- Job: hang a loaded smoker, 12 N, on the wall of an open hive. It also fills the front of the cage round the hot can.
- Datum: the can's axis and the ground.
- Hive wall: 19 to 22 mm thick.
- Cage: four hoops of 2.2 mm steel wire, centre radius 58.45 mm, at 27.5, 46, 111 and 129.5 mm, to be joined from outside. The next bars are at radius 60.5 mm, 42.75° either side of the front.
- Can: radius 51 mm; its rim's underside is 2.5 mm up, near radius 50 mm, and must be carried.
- Room: the lid's hinge is above; stay below 174 mm.
- The open lid comes to rest against this part.
- Outdoors, knocked about. 100,000 a year.

The hook and the two missing front bars can be one hairpin, which saves joints in the path of the load. It is 2.5 mm S355 wire, bent on a wire former and zinc plated with the welded cage.

- **Legs:** 14.25° either side of the front at radius 60.5 mm, so the bars are evenly spaced at 28.5°.
- **Feet:** they turn in under the can's rim and carry it.
- **Slot:** each leg bends over at 12.5 mm radius. That leaves 25 − 2.5 = 22.5 mm, just over the thickest wall.
- **Drop:** the wire runs down outside and joins in a round U, about 49 mm below the crown. No end is left to catch on gloves.
- **Strength:** with the load 25 mm out, 6 x 25 / 1.53 = 98 MPa against 355.

The crown tops out at 161 mm, under the hinge.

The model, in CadQuery:

```python
"""Hook."""

from math import cos, radians, sin
import cadquery as cq

WIRE = 2.5
GUARD_R = 60.5  # to the middle of the uprights
UPRIGHT_STEP = 28.5
FOOT, FOOT_R = 11, 3.75
HOOK_TOP, HOOK_R, HOOK_DROP = 160, 12.5, 22  # takes hive walls of 3/4 to 7/8 inch (19 to 22 mm)


def sind(angle):
    return sin(radians(angle))


def cosd(angle):
    return cos(radians(angle))


half = GUARD_R * sind(UPRIGHT_STEP / 2)
x = -GUARD_R * cosd(UPRIGHT_STEP / 2)
back = x - 2 * HOOK_R
foot_end = x + FOOT_R + FOOT
foot_z = WIRE / 2
leg_bottom, leg_top = foot_z + FOOT_R, HOOK_TOP - HOOK_R
drop_z = leg_top - HOOK_DROP


def hook_side(y):
    """The centre line of one side, from the foot over the hook to the end of the drop."""
    bend = FOOT_R * (1 - cosd(45))
    points = [
        (foot_end, y, foot_z),
        (x + FOOT_R, y, foot_z),
        (x + bend, y, foot_z + bend),
        (x, y, leg_bottom),
        (x, y, leg_top),
        (x - HOOK_R, y, HOOK_TOP),
        (back, y, leg_top),
        (back, y, drop_z),
    ]
    p = [cq.Vector(*point) for point in points]
    return [
        cq.Edge.makeLine(p[0], p[1]),
        cq.Edge.makeThreePointArc(p[1], p[2], p[3]),
        cq.Edge.makeLine(p[3], p[4]),
        cq.Edge.makeThreePointArc(p[4], p[5], p[6]),
        cq.Edge.makeLine(p[6], p[7]),
    ]


def hook_path():
    loop = cq.Edge.makeThreePointArc(
        cq.Vector(back, -half, drop_z),
        cq.Vector(back, 0, drop_z - half),
        cq.Vector(back, half, drop_z),
    )
    return cq.Wire.assembleEdges(hook_side(-half) + [loop] + hook_side(half)[::-1])


path = hook_path()
diameter = WIRE

result = (
    cq.Workplane("ZY", origin=(foot_end, -half, foot_z))
    .circle(diameter / 2)
    .sweep(cq.Workplane(obj=path))
)
```
